Each pivot of a robot's push-pull link has a tapered roller bearing in either ear of a fork. Your cap closes one ear and sets the bearing.

Datum: the ear's outer face, 116 mm across, with a 68 mm bore. In the bore sits a 32008 bearing. Its outer ring's end lies 4 mm below the face and has to be held there through a shim ring, 55 × 68 mm and nominally 0.5 mm thick. On the pivot's pin a 48 mm washer comes up level with the face, and a screw head, 17.5 mm across, stands 5.5 mm above it. Both swing with the pin.

Four M6 threads, 14 mm deep, are on 92 mm.

The link pulls and pushes with up to 57 kN, shared by two bearings, and their taper pushes about 9 kN outward. Grease must go in from outside. 600 a year.

About 9 kN outward is 2.3 kN on each M6 screw, so a light cap will do. It is turned from 6061-T6 bar, since every working face is round.

A spigot 3.5 mm long goes into the bore and presses on the bearing's outer ring through the shim. Choosing the shim sets the preload, so the cap itself needs no fine tolerance in length. The spigot is 0.12 mm under the bore and enters freely.

Inside, a 56 mm hollow clears the washer by 2 mm. A deeper one, 24 mm wide, clears the screw head by 1.5 mm. Over that head the cap rises into a low boss, 13 mm high, which keeps 6 mm of metal for the nipple's M6 thread in the middle. Grease then enters right at the pin's end.

The rim is 112 mm across and 8 mm thick, just inside the ear.

The part in build123d (millimetres):

```python
"""Link cap."""

import math
from collections import namedtuple
from functools import cache
from build123d import *

FRONT = (1, 0, 0)
REAR = (-1, 0, 0)
LEFT = (0, 1, 0)
UP = (0, 0, 1)
CUT = Mode.SUBTRACT
Seat = namedtuple("Seat", "side at d depth floor lead", defaults=[None, None])  # floor: the opening in a seat's shoulder; lead: its chamfer, if not the usual one
Holes = namedtuple("Holes", "side points d depth kind head", defaults=["drill", None])  # kind: drill, spot (a flat seat for a screw's head), sump (a twist drill's blind hole), ream, tap, tap through
Turned = namedtuple("Turned", "outside inside edge sharp", defaults=[None, 0.5, None])  # (radius, z) with z rising; sharp: a level at which no tool can break the edge


def toward(side, at=(0, 0, 0)):
    return Plane(origin=at, z_dir=side, x_dir=LEFT if side in (FRONT, REAR) else FRONT)


def polar(radius, angle):
    return radius * math.cos(math.radians(angle)), radius * math.sin(math.radians(angle))


def spaced(count, first=0):
    return [first + k * 360 / count for k in range(count)]


def ring(side, at, circle, angles):
    """Points on a bolt circle."""
    return [tuple(toward(side, at).from_local_coords(polar(circle / 2, a))) for a in angles]


def oblong(u0, u1, v0, v1, radius=0):
    return [(u, v, radius) for u, v in ((u0, v0), (u1, v0), (u1, v1), (u0, v1))]


def stepped(start, *steps):
    """One side of a turned piece, from steps of (diameter, the z at which it ends)."""
    ends = [start, *(end for _, end in steps)]
    return [(d / 2, z) for k, (d, _) in enumerate(steps) for z in ends[k:k + 2]]


PITCH = {3: 0.5, 4: 0.7, 5: 0.8, 6: 1, 8: 1.25, 10: 1.5, 12: 1.75, 14: 1.5, 16: 2, 20: 1.5, 24: 3}
CLEARANCE = {3: 3.4, 4: 4.5, 5: 5.5, 6: 6.6, 8: 9, 10: 11, 12: 13.5, 16: 17.5}
PILOT = 0.12
LEAD_IN = 1
SHIM = 0.5
DRILL_POINT = 140
SUMP_POINT = 118
BEARINGS = {"32008": (40, 68, 19), "32014": (70, 110, 25), "32905": (25, 42, 12), "3203": (17, 40, 17.5), "3204": (20, 47, 20.6), "3305": (25, 62, 25.4), "6005": (25, 47, 12),
            "6009": (45, 75, 16), "6010": (50, 80, 16), "6304": (20, 52, 15), "6903": (17, 30, 7), "6906": (30, 47, 9), "6912": (60, 85, 13), "6828": (140, 175, 18)}
SEALS = {"Inner seal": (22, 35, 7), "Middle seal": (40, 52, 7), "Small lip seal": (50, 68, 7), "Input seal": (55, 72, 8), "Outer seal": (60, 80, 7), "Elbow seal": (80, 110, 10),
         "Swivel seal": (90, 110, 12)}
Pivot = namedtuple("Pivot", "pin track eye bearing shim seal inner outer cap rim boss rise circle screws thread head bolt hollow")
LINK_EYE_HALF = 32
EAR_LIP = 2
LINK_PIVOT = Pivot(40, 50, LINK_EYE_HALF, "32008", "Small shim", "Small lip seal", 34, 67, 112, 8, 56, 5, 92, spaced(4, 45), 6, head=(48, 4), bolt=(10, 20), hollow=[(56, 2), (24, 7)])


def grease_way(side, at, depth):
    """The thread of a nipple or an outlet screw, and the hole that goes on from it."""
    return [Holes(side, [at], 6, 8, "tap"), Holes(side, [at], 5, depth)]


def bearing_start(pivot):
    return pivot.inner + EAR_LIP + SEALS[pivot.seal][2] + 1


def bearing_end(pivot):
    return bearing_start(pivot) + BEARINGS[pivot.bearing][2]


def pivot_cap(pivot):
    """Its spigot preloads the bearing's cup through a shim; z = 0 is the face on the ear."""
    outside = BEARINGS[pivot.bearing][1]
    start, top = bearing_end(pivot) + SHIM - pivot.outer, pivot.rim + pivot.rise
    return Turned([*stepped(start, (outside - PILOT, 0), (pivot.cap, pivot.rim)), (pivot.boss / 2 + pivot.rise / 2, pivot.rim), (pivot.boss / 2, top)],
                  stepped(start, *pivot.hollow, (0, top)), 0.8)


def cap_nipple(pivot):
    """Its side and its place."""
    return (UP, (0, 0, pivot.rim + pivot.rise)) if pivot == LINK_PIVOT else (REAR, (-pivot.cap / 2, 0, pivot.rim / 2))


def cap_cuts(pivot):
    side, at = cap_nipple(pivot)
    port = [Holes(side, [at], 6, at[2] - pivot.hollow[-1][1], "tap through")] if side == UP else grease_way(side, at, (pivot.cap - pivot.hollow[0][0]) / 2 + 1)
    return [Holes(UP, ring(UP, (0, 0, pivot.rim), pivot.circle, pivot.screws), CLEARANCE[pivot.thread], pivot.rim), *port]


def outline(points):
    """A sketch through (u, v) points; a third number rounds that corner."""
    with BuildSketch() as sketch:
        Polygon(*[p[:2] for p in points], align=None)
        for u, v, *radius in points:
            if radius and radius[0]:
                fillet(sketch.vertices().sort_by_distance((u, v, 0))[0], radius[0])
    return sketch.sketch


def section(piece):
    """The half section of a turned piece, with its square outer corners chamfered."""
    inside = piece.inside or [(0, piece.outside[0][1]), (0, piece.outside[-1][1])]
    corners = list(dict.fromkeys(piece.outside + inside[::-1]))
    corners = [p for k, p in enumerate(corners) if p[0] or corners[k - 1][0] or corners[(k + 1) % len(corners)][0]]
    points = []
    for k, corner in enumerate(corners):
        before, after = Vector(corner) - Vector(corners[k - 1]), Vector(corners[(k + 1) % len(corners)]) - Vector(corner)
        size = min(piece.edge, 0.4 * before.length, 0.4 * after.length)
        if corner[0] and corner[1] != piece.sharp and before.normalized().cross(after.normalized()).Z > 0.999 and before.X * before.Y == 0:
            points += [tuple(Vector(corner) - before.normalized() * size)[:2], tuple(Vector(corner) + after.normalized() * size)[:2]]
        else:
            points.append(corner)
    return points


def spun(points, place=Location()):
    """The solid of a (radius, z) outline about z."""
    with BuildPart() as solid:
        revolve(Plane.XZ * outline(points), Axis.Z)
    return place * solid.part


def turn(piece, mode=Mode.ADD):
    add(spun(section(piece)), mode=mode)


def hole_sizes(holes):
    """The drill of a hole and the depth of its full diameter."""
    if holes.kind == "tap":
        return round(holes.d - PITCH[holes.d] + 0.001, 1), holes.depth + 2 * PITCH[holes.d]
    if holes.kind == "tap through":
        return round(holes.d - PITCH[holes.d] + 0.001, 1), holes.depth + 4 * PITCH[holes.d]
    if holes.kind == "spot":
        return holes.d, holes.depth
    return (holes.d - (0.2 if holes.d <= 13 else 0.5), holes.depth + 1) if holes.kind == "ream" else (holes.d, holes.depth + 0.5)


def thread_depth(holes):
    return holes.depth + (2 * PITCH[holes.d] if holes.kind == "tap through" else 0)


def hole_section(holes):
    (drill, drilled), depth = hole_sizes(holes), thread_depth(holes)
    point_rise = 0 if holes.kind in ("ream", "spot") else drill / 2 / math.tan(math.radians((SUMP_POINT if holes.kind == "sump" else DRILL_POINT) / 2))  # reamed holes are drilled flat
    mouth = [(holes.head[0] / 2, 0), (holes.head[0] / 2, -holes.head[1]), (holes.d / 2, -holes.head[1])] if holes.head else [(holes.d / 2, 0)]
    thread = [] if drill == holes.d else [(holes.d / 2, -depth), (drill / 2, -depth)]
    return [(0, 0), *mouth, *thread, (drill / 2, -drilled), (0, -drilled - point_rise)]


def lead(seat):
    """The chamfer at a seat's mouth; a shallow relief has none."""
    return seat.lead or (LEAD_IN if seat.depth >= 4 * LEAD_IN else 0)


def machine(cuts):
    """Bores the seats, each with its lead-in, and drills the holes."""
    for cut in cuts:
        if isinstance(cut, Seat):
            r = cut.d / 2
            mouth = [(r + lead(cut), 0), (r, -lead(cut))] if lead(cut) else [(r, 0)]
            add(spun([(0, 0), *mouth, (r, -cut.depth), (0, -cut.depth)], toward(cut.side, cut.at).location), mode=CUT)
        elif isinstance(cut, Holes):
            hole = spun(hole_section(cut))
            add([toward(cut.side, p).location * hole for p in cut.points], mode=CUT)


def neck(groove):
    add(spun(oblong(groove.floor / 2, groove.top / 2 + math.copysign(1, groove.top - groove.floor), groove.start, groove.end)), mode=CUT)


def turned_piece(piece, cuts=(), groove=None):
    with BuildPart() as part:
        turn(piece)
        if groove:
            neck(groove)
        machine(cuts)
    return part.part


@cache
def make_link_cap():
    return turned_piece(pivot_cap(LINK_PIVOT), cap_cuts(LINK_PIVOT))


result = make_link_cap()
```
